At the nose of a router spindle, a nut clamps the front bearings' inner rings. It is also the turning half of an air seal, and one of two planes where the running shaft is balanced.

All distances are from the shaft's nose face. The shaft has an M30 x 1 thread up to 14 mm, a relief up to 16.5, then a ground 30 mm journal. The inner ring begins at 17 mm and is 38 mm across.

A fixed cover surrounds the nut: 44.6 mm bore from 6 to 11.5 mm, then a 49 mm chamber up to 16.5. A shim with a 45 mm bore follows, and the outer ring starts at 17. Seal air leaves through the 44.6 mm bore; dust must stay out.

Speed is 24,000 rpm. Nothing may stand in front of the nose face; chips and damp air reach the nut. We need 1,500 a year.

Three jobs share one turned ring of 42CrMo4, 16.5 mm long, which ends 0.5 mm behind the nose face.

**Clamping.** The thread is 13.5 mm long. Behind it a 30.4 mm counterbore clears the relief and the start of the journal. A 36 mm boss presses on the inner ring alone. Thread locker keeps the nut from working loose.

**Sealing.** The front is 44 mm in diameter, which leaves a 0.3 mm gap for the air. Inside the chamber a 48 mm slinger, wider than the cover's bore, blocks the straight way in. It runs 0.5 mm from the cover and 1 mm from the shim. Its rim moves at 60 m/s, which stresses a steel ring by about 7,850 × 60² = 28 MPa.

**Balancing.** Eight M3 holes in the front face take small set screws, which can be moved from hole to hole with the spindle assembled. Thread locker holds them too, and is renewed after each move, before the shaft runs. Four 3.2 mm holes between them take a pin spanner, so nothing sticks out at speed.

A 5 µm nickel coat keeps rust off.

The part in build123d (millimetres):

```python
"""Nose nut. Its slinger forms the labyrinth with the front cover; screws in its ring of holes trim the balance.
Here z = 0 is the nut's front face, 0.5 behind the shaft's nose face, and z rises towards the bearings."""

from math import cos, radians, sin
from build123d import *

FRONT_BORE = 30
INNER_SPACER_D = 36
NOSE_NUT_D = 44
NOSE_NUT_L = 16.5
SLINGER_D = 48
SLINGER = (11.5, 15)
NUT_COUNTERBORE = 3
PIN_D = 3.2
PIN_DEPTH = 4
NOSE_PIN_R = 18.5
TRIM_D = 3
SCREWS = {3: (0.5, 3.4, 6), 4: (0.7, 4.5, 7.5), 5: (0.8, 5.5, 9.5), 6: (1, 6.6, 11)}
TRIM_TAP = 5


def polar(r, *angles):
    return [(r * cos(radians(a)), r * sin(radians(a))) for a in angles]


def circle_of(r, count, start):
    return polar(r, *[start + 360 * i / count for i in range(count)])


NOSE_PINS = circle_of(NOSE_PIN_R, 4, 45)
NOSE_TRIMS = circle_of(NOSE_PIN_R, 8, 22.5)
BASE, CUT = (Align.CENTER, Align.CENTER, Align.MIN), Mode.SUBTRACT


def revolved(*corners, mode=Mode.ADD):
    """Revolves a half section of (diameter, z) corners about Z; a third number chamfers its corner."""
    with BuildSketch(Plane.XZ) as half:
        Polygon(*[(d / 2, z) for d, z, *_ in corners], align=None)
        for d, z, size in [c for c in corners if len(c) == 3]:
            chamfer(half.vertices().sort_by_distance((d / 2, z))[0], size)
    revolve(half.sketch, Axis.Z, mode=mode)


def holes(places, d, z, depth):
    """Holes from the face at z; a negative depth goes down."""
    with Locations(*[(x, y, min(z, z + depth)) for x, y in places]):
        Cylinder(d / 2, abs(depth), align=BASE, mode=CUT)


def tapped(places, size, z, depth):
    """Blind threads, drilled three pitches deeper."""
    pitch = SCREWS[size][0]
    holes(places, size, z, depth)
    holes(places, size - pitch, z, depth + 3 * pitch * (1 if depth > 0 else -1))


(low, high), clear, end = SLINGER, FRONT_BORE + 0.4, NOSE_NUT_L - NUT_COUNTERBORE
with BuildPart() as part:
    revolved((FRONT_BORE, 0, 0.3), (NOSE_NUT_D, 0, 1), (NOSE_NUT_D, low), (SLINGER_D, low), (SLINGER_D, high), (INNER_SPACER_D, high), (INNER_SPACER_D, NOSE_NUT_L), (clear, NOSE_NUT_L), (clear, end), (FRONT_BORE, end))
    holes(NOSE_PINS, PIN_D, 0, PIN_DEPTH)
    tapped(NOSE_TRIMS, TRIM_D, 0, TRIM_TAP)

result = part.part
```
